Design the plate that carries a drone's positioning board on four rubber dampers, and also closes a gap above the camera bay's rear wall. 50,000 a year.

Datum: midway between two screw bosses, on their top faces; x sideways, y rearward, z up, in mm.

- Bosses: x = ±10.5, y = 0, for 1.7 mm screws.
- Dampers: x = ±10.5, y = ±10.5. Each neck is 2.6 across and grips a sheet 1 thick; its barb is pulled through.
- Load: board and antenna, about 7 g, at up to 3.5 g in a hard landing.
- Bay wall: top at z = -2.3, y = -18.8 to -17.8. Close the space above it.
- Cables, already plugged in when the plate is fitted, rise at x = -1.7 to 3.2, y = -17.5 to -16. Four of them then bend forward over the bay wall.
- Room: wires run at x = ±15.8, and another board starts at y = 18.

The load is only 0.007 × 9.81 × 3.5 = 0.24 N, so the damper's grip sets the thickness: a flat plate of 1 mm. PC-ABS moulds it with every hole and the skirt in a simple two-part mould, and no second operation. Without draft the skirt, 2.1 mm deep, would drag in the mould, so its front, back and end faces lean by 1 degree, which takes 0.04 mm off each at the lower edge.

The plate is 28 by 35.3 mm, inside the wires and short of the next board. It has four damper holes of 2.6 mm and two screw holes of 1.9 mm. A window of 14 by 24 mm between them saves about 0.4 g.

A skirt 1.2 mm thick, and 1.1 mm at its lower edge, hangs from the front edge to 0.2 mm above the bay's wall and closes the gap on both sides of the cables without resting on it.

The cables are in place before the plate is, so a closed hole would have to be threaded over their plugs. Instead a notch 8 mm wide, open to the front, cuts through plate and skirt, and the plate goes on around them. Where they cross the wall, 8 mm of the skirt's 25.6 mm width stay open.

The model, in CadQuery:

```python
"""Board carrier. The brief's datum lies at (0, 32, 45.3) here; the axes run the same way."""

import math
import cadquery as cq

CLEAR = 1.9
LINER_Z = (20.3, 43)
DAMPER_NECK = 2.6
SHEET = 1
ESC_Z = 45.3
CARRIER, CARRIER_SCREWS = (14, 13.2, 48.5), [(10.5, 32), (-10.5, 32)]
GPS_Y = 32
GPS_MOUNTS = [(side * 10.5, GPS_Y + way * 10.5) for way in (1, -1) for side in (1, -1)]


def block(x0, x1, y0, y1, z0, z1, draft, r=0.0):
    """A block from z0 to z1, its corners rounded to r; it narrows on the way by its draft."""
    lean = abs(z1 - z0) * math.tan(math.radians(draft))
    first = cq.Sketch().rect(x1 - x0, y1 - y0)
    last = cq.Sketch().rect(x1 - x0 - 2 * lean, y1 - y0 - 2 * lean)
    if r:
        first = first.vertices().fillet(r).reset()
        last = last.vertices().fillet(r - lean).reset()
    return (
        cq.Workplane("XY", origin=((x0 + x1) / 2, (y0 + y1) / 2, z0))
        .placeSketch(first, last.moved(cq.Location(cq.Vector(0, 0, z1 - z0))))
        .loft(ruled=True)
    )


def holes(points, d):
    """Round holes through the sheet, d across at its top; they widen downward by 2 degrees."""
    lean = SHEET * math.tan(math.radians(2))
    return (
        cq.Workplane("XY", origin=(0, 0, ESC_Z))
        .pushPoints(points)
        .circle(d / 2 + lean)
        .extrude(SHEET, taper=2)
    )


(half, y0, y1), top = CARRIER, ESC_Z + SHEET

carrier = (
    block(-half, half, y0, y1, top, ESC_Z, 2, 1)
    .cut(block(-7, 7, GPS_Y - 12, GPS_Y + 12, top, ESC_Z, -2, 2))
    .cut(holes(GPS_MOUNTS, DAMPER_NECK))
    .cut(holes(CARRIER_SCREWS, CLEAR))
    .union(block(-half + 1.2, half - 1.2, y0 + 0.1, y0 + 1.3, ESC_Z + 0.5, LINER_Z[1] + 0.2, 1))  # closes the gimbal bay
    .cut(block(-4, 4, y0 - 1, y0 + 4.1, top, LINER_Z[1], -2))  # open to the front, so that it goes on over the gimbal's cables
)

result = carrier
```
